- Spacer column for the door bar of a vacuum airlock. Each door has two, one under the bar's pivot and one under its catch, 222 mm either side of the door's centre.
- Foot: an ear 16 mm thick, faced flat, with an M12 through thread. Nothing may stand out behind the ear.
- Top: a headed pin with an M12 thread 18 mm long, which holds the bar.
- The bar is 30 mm thick. Its near face runs 56.5 mm above the ear, with 0.5 mm of play over the column, and at the catch it swings in sideways.
- Room: one bar has a deeper middle that ends 22 mm from the column's axis.
- Pull: 11.3 kN on the door, so 5.65 kN each. Side load at the pivot: about 470 N, 71 mm above the ear, from gas spring and door weight.
- Two stand in the chamber's dry gas, two in the lab, at 10 to 40 °C.
- 600 a year.

The column has to hold a pin square and at a set height, under a pull and a side load. I turn it from 304 bar, so that shoulder, thread and tapped hole share one axis.

The body is 56 mm long, which leaves the bar its 0.5 mm. At 32 mm diameter it clears the bar's deep middle by 6 mm. Its broad foot bears on the faced ear, so the side load's 470 N x 71 mm = 33 N m goes into the shoulder and not into the thread alone.

Below the shoulder is an M12 thread 15 mm long, 1 mm short of the ear's rear. Its weakest section is the 9.4 mm run-out groove. With the side load tilting the column about its shoulder's edge, it sees (5650 + 33,000 / 16) / 69 mm² = 112 MPa, against a yield of about 210 for 304. The top is tapped 21 mm deep, so the 18 mm pin thread does not bottom before the pin seats. Thread-locker holds the foot, since the door works on it.

A 2.5 mm chamfer round the top leads the bar in as it drops on to the catch.

The model, in build123d:

```python
"""Door stud."""

from math import ceil, radians, tan
from build123d import *

FLANGE_T = 16
STUD_D, STUD_L, LEAD_IN = 32, 56, 2.5  # chamfers on stud and pin guide the bar between them
PIN_THREAD_L = 18
STUD_THREAD_L = PIN_THREAD_L + 3
CUT = Mode.SUBTRACT
COARSE = {3: 0.5, 4: 0.7, 5: 0.8, 6: 1, 8: 1.25, 12: 1.75}
TAP_DRILL = {3: 2.5, 5: 4.2, 6: 5, 8: 6.8, 12: 10.2}
DRILL_POINT = 140


def disc(d, z0, z1, mode=Mode.ADD):
    with Locations((0, 0, (z0 + z1) / 2)):
        Cylinder(d / 2, abs(z1 - z0), mode=mode)


def rim(part, d, z):
    """The round edge of this diameter at this height."""
    return [e for e in part.edges().filter_by(GeomType.CIRCLE) if abs(2 * e.radius - d) < 1e-3 and abs(e.arc_center.Z - z) < 1e-3]


def turned(*points):
    with BuildPart() as body:
        with BuildSketch(Plane.XZ):
            Polygon(*points, align=None)
        revolve(axis=Axis.Z)
    return body.part


def relief(d, pitch):
    """Diameter and width of the groove that a thread runs out in."""
    return d - min(1.5 * pitch, pitch + 1), ceil(1.5 * pitch)


def screw_end(d, length, pitch=None, lead=None):
    """A male thread from a shoulder at z = 0 downward."""
    pitch = pitch or COARSE[d]
    (neck, width), lead = relief(d, pitch), lead or 0.7 * pitch
    return turned((0, 0), (neck / 2, 0), (neck / 2, -width), (d / 2, -width), (d / 2, lead - length), (d / 2 - lead, -length), (0, -length))


def drilled(m, deep):
    """Depth of the tap drill under a blind thread."""
    return deep + 1.6 * COARSE[m]


def tapped(m, deep):
    """A blind tapped hole from z = 0 downward, as a cutter."""
    r, floor = TAP_DRILL[m] / 2, -drilled(m, deep)
    return turned((0, 1), (m / 2, 1), (m / 2, -deep), (r, -deep), (r, floor), (0, floor - r / tan(radians(DRILL_POINT / 2))))


with BuildPart() as stud:
    disc(STUD_D, 0, STUD_L)
    chamfer(rim(stud, STUD_D, STUD_L), LEAD_IN)
    add(screw_end(12, FLANGE_T - 1))
    add(Pos(0, 0, STUD_L) * tapped(12, STUD_THREAD_L), mode=CUT)

result = stud.part
```
